- Spacer that ties two 1.5 mm deck sheets together in a multirotor's frame.
- The decks' facing sides are 64 mm apart. Each has a 4.5 mm hole on the pillar's axis for an M4 × 12 button-head screw.
- Most pillars stand inside a square arm socket and pass through its roof and floor; those holes will be drilled to suit and the pillar bonded in.
- Beside it, 5 mm from the pillar's axis on two sides, lie the end of a removable arm and a connector. Neither may be touched.
- Worst pull: 800 N, with an arm at full thrust and the adhesive carrying nothing.
- 3,000 a year.

The 64 mm length is set by the decks; the diameter is mine to choose. With neighbours 5 mm from the axis, 7 mm leaves 1.5 mm free on both sides, and it still leaves 1.5 mm of metal round an M4 thread.

At 800 N the threaded section, π/4 × (7² − 4²) = 26 mm², sees 31 MPa, far below the yield of 6061-T6. The thread is 12 mm deep at each end. An M4 × 12 screw through a 1.5 mm deck uses 10.5 mm of it, so the screw clamps before it bottoms.

Plain round bright bar needs only facing and tapping at both ends, which suits 3,000 a year. Both ends are alike, so it cannot go in the wrong way up. A 0.3 mm chamfer leads it into the socket's holes.

CAD program (OpenSCAD, mm):

```openscad
// Deck pillar.

$fn = 96;

PITCH = 0.7;        // M4
TAP_DRILL = 3.3;
SOCKET = 64;
PILLAR_D = 7;
PILLAR_THREAD = 12;
THREAD_D = 4;
CHAMFER = 0.3;
eps = 0.01;

// Blind thread along -z, drilled three pitches deeper.
module tap(d, depth) {
    core = TAP_DRILL / 2;
    deep = depth + 3 * PITCH;
    rotate_extrude()
        polygon([
            [0, eps],
            [d / 2, eps],
            [d / 2, -depth],
            [core, -depth],
            [core, -deep],
            [0, -deep - core * tan(20)]
        ]);
}

// Round bar with both ends chamfered.
module bar(d, length, c) {
    r = d / 2;
    rotate_extrude()
        polygon([
            [0, 0],
            [r - c, 0],
            [r, c],
            [r, length - c],
            [r - c, length],
            [0, length]
        ]);
}

length = SOCKET;

difference() {
    bar(PILLAR_D, length, CHAMFER);
    translate([0, 0, length]) tap(THREAD_D, PILLAR_THREAD);
    rotate([180, 0, 0]) tap(THREAD_D, PILLAR_THREAD);
}
```
